The plunger is the second stage of a low hydraulic jack and the piece that touches the load. Its underside is the datum.

It stands on a flat floor with two 4 mm oil holes at 15.5 mm radius, and oil must be able to get under it. It slides in a 40 mm bore. Above, its rod passes through a lip of 31.5 mm bore, whose underside is at 28 mm with a 1.2 mm chamfer; the corner between lip and bore has a 1.5 mm radius. The plunger must stop against this lip after 13 mm. The surrounding sleeve ends at 37 mm, and the gap that the jack has to enter allows 44.5 mm.

The seal is a 32×40×5 cup with a 1.5 mm backup ring above it. The load presses down with up to 198 kN. Pumped empty at 700 bar, the plunger hits the lip with 88 kN. Steel beams, rain and grit are normal. Quantity: 3,000 a year.

A solid plunger of 42CrMo4, hardened and ground, suits a face that meets steel beams. The 31.5 mm rod carries 198 kN at 255 MPa. It ends at 38.5 mm, 1.5 mm above the sleeve, so the load rests on the plunger alone. Two shallow rings in the face give some grip.

Thirteen millimetres of travel puts the flange's top at 15 mm. Below it I fit a 4 mm foot, a 7 mm seal groove and a 4 mm flange. The foot sits under the seal and so guides in oil, with 0.06 mm of play.

The flange's 1.5 mm chamfer clears the corner radius under the lip, and its own 1.2 mm root radius clears the lip's chamfer. It therefore lands on a flat of 169 mm², at 520 MPa.

The underside is a 32 mm pad with a 0.5 mm step round it. The pad's edge crosses the oil holes, so they always open into the step. The steel is blackened and needs oiling outdoors.

The part in CadQuery (millimetres):

```python
"""Plunger."""

import cadquery as cq

FLOOR_Z = 11
CUP_S = 4
CUP_H = 5
BACKUP_H = 1.5
GLAND_H, GLAND_R = CUP_H + 0.5 + BACKUP_H, 0.8  # seal groove
PAD_D, PAD_H = 32, 0.5  # each stage lands on a pad, round which the oil gets under it
BREAK = 0.3
INNER_D = 40
LIP_ROOT_R = 1.5
DISC_H = 10.5
PLUNGER_D, PLUNGER_TOP, PLUNGER_R = 31.5, 60, 1.5
GRIP_DS, GRIP_R, GRIP_H = (11, 22), 0.75, 0.2
PLUNGER_PLAY = 0.06  # off the shaft
PLUNGER_FOOT_H, PLUNGER_LAND_H, PLUNGER_ROOT_R, TOE_CHAMFER = 4, 4, 1.2, 0.5  # the foot guides in oil
PLUNGER_Z = FLOOR_Z + DISC_H
PLUNGER_H, PLUNGER_ROD_D = PLUNGER_TOP - PLUNGER_Z, PLUNGER_D - PLUNGER_PLAY
PLUNGER_FLANGE_H = PLUNGER_FOOT_H + GLAND_H + PLUNGER_LAND_H
FLANGE_CHAMFER = LIP_ROOT_R

land = (INNER_D - PLUNGER_PLAY) / 2
groove = INNER_D / 2 - CUP_S
rod = PLUNGER_ROD_D / 2

plunger = (
    cq.Workplane("XZ")
    # foot
    .moveTo(0, 0)
    .lineTo(PAD_D / 2, 0)
    .lineTo(PAD_D / 2 + PAD_H, PAD_H)
    .lineTo(land - TOE_CHAMFER, PAD_H)
    .lineTo(land, PAD_H + TOE_CHAMFER)
    .lineTo(land, PLUNGER_FOOT_H - BREAK)
    .lineTo(land - BREAK, PLUNGER_FOOT_H)
    # seal groove, between the foot and the stop flange
    .lineTo(groove + GLAND_R, PLUNGER_FOOT_H)
    .tangentArcPoint((-GLAND_R, GLAND_R))
    .lineTo(groove, PLUNGER_FOOT_H + GLAND_H - GLAND_R)
    .tangentArcPoint((GLAND_R, GLAND_R))
    .lineTo(land, PLUNGER_FOOT_H + GLAND_H)
    # flange and rod
    .lineTo(land, PLUNGER_FLANGE_H - FLANGE_CHAMFER)
    .lineTo(land - FLANGE_CHAMFER, PLUNGER_FLANGE_H)
    .lineTo(rod + PLUNGER_ROOT_R, PLUNGER_FLANGE_H)
    .tangentArcPoint((-PLUNGER_ROOT_R, PLUNGER_ROOT_R))
    .lineTo(rod, PLUNGER_H - PLUNGER_R)
    .tangentArcPoint((-PLUNGER_R, PLUNGER_R))
    .lineTo(0, PLUNGER_H)
    .close()
    .revolve(360, (0, 0, 0), (0, 1, 0))
)

grips = (
    cq.Workplane("XZ")
    .pushPoints([(d / 2, PLUNGER_H + GRIP_R - GRIP_H) for d in GRIP_DS])
    .circle(GRIP_R)
    .revolve(360, (0, 0, 0), (0, 1, 0))
)

result = plunger.cut(grips)
```
